A restaurant robot finds obstacles with a laser scanner near the floor. The scanner needs a mount that holds it level and lets it be taken out downward, through the base plate. Datum: the plate's underside on the scanner's axis; x across, y rearward.

- Plate opening: 92 mm wide and 88 mm long, its centre at y 7.
- Plate threads: M4 at x ±56, y ±20, reached from below.
- Scanner: 70 mm across, 190 g, its base 73 mm above the datum. Four M3 threads, 6 mm deep, at x ±20, y ±20.
- Its plug points rearward, just behind the body, and must stay accessible.
- Damp floors; 1,500 a year.

Since everything leaves downward, the mount's feet go under the plate and its body stands up through the opening. A hat section does that in one bent piece. I use 2 mm steel, zinc plated against the damp.

The legs measure 84 mm over their outsides, so they pass the 92 mm opening with 4 mm at each side. The top face lies 73 mm above the plate's underside, where the scanner's base must be. The feet reach out to 128 mm overall and take the four M4 screws.

The bracket is 60 mm long, shorter than the scanner's 70 mm, which leaves the plug's side free. All eight holes are plain clearance holes, because both neighbours have threads. The scanner is screwed on at the bench, and four screws then release the pair.

The model, in OpenSCAD:

```openscad
// Lidar bracket. z = 0 is the underside of its feet, 2 mm below the plate's underside; PLATE_TOP and LIDAR_Z are heights above the floor.

$fn = 96;
eps = 0.01;

// clearance holes, ISO 273 medium
CLEAR_3 = 3.4;
CLEAR_4 = 4.5;
// plate and sheet
THICK = 4;
THIN = 2;
PLATE_TOP = 37;
LIDAR_Z = 106;
LIDAR_D = 70;
LIDAR_HOLES = [40, 40];
LIDAR_FEET = [112, 40];
LIDAR_FOOT = PLATE_TOP - THICK - THIN;  // its bracket is screwed on from below

x = LIDAR_D / 2 + 5;
tip = LIDAR_FEET[0] / 2 + 8;
high = LIDAR_Z - LIDAR_FOOT - THIN;

// The section of a bent sheet that lies on top of a shape. Every bend has an inside radius of one thickness.
module folded(t) {
    difference() {
        offset(r = 2 * t) offset(r = -3 * t) offset(delta = 2 * t) children();
        offset(r = t) offset(r = -3 * t) offset(delta = 2 * t) children();
    }
}

// The space under the sheet, running on past the tips of the feet.
module underside() {
    past = tip + 10;
    polygon([
        [-past, -20], [past, -20], [past, 0], [x, 0],
        [x, high], [-x, high], [-x, 0], [-past, 0]
    ]);
}

// The four corners of a hole pattern.
module grid(size) {
    for (a = [-1, 1], b = [-1, 1])
        translate([a * size[0] / 2, b * size[1] / 2]) children();
}

module plan() {
    difference() {
        offset(r = 5) square([2 * tip - 10, LIDAR_D - 20], center = true);
        grid(LIDAR_FEET) circle(d = CLEAR_4);
        grid(LIDAR_HOLES) circle(d = CLEAR_3);
    }
}

module bracket() {
    intersection() {
        rotate([90, 0, 0])
            linear_extrude(LIDAR_D, center = true)
                folded(THIN) underside();
        translate([0, 0, -eps])
            linear_extrude(high + THIN + 2 * eps)
                plan();
    }
}

bracket();
```
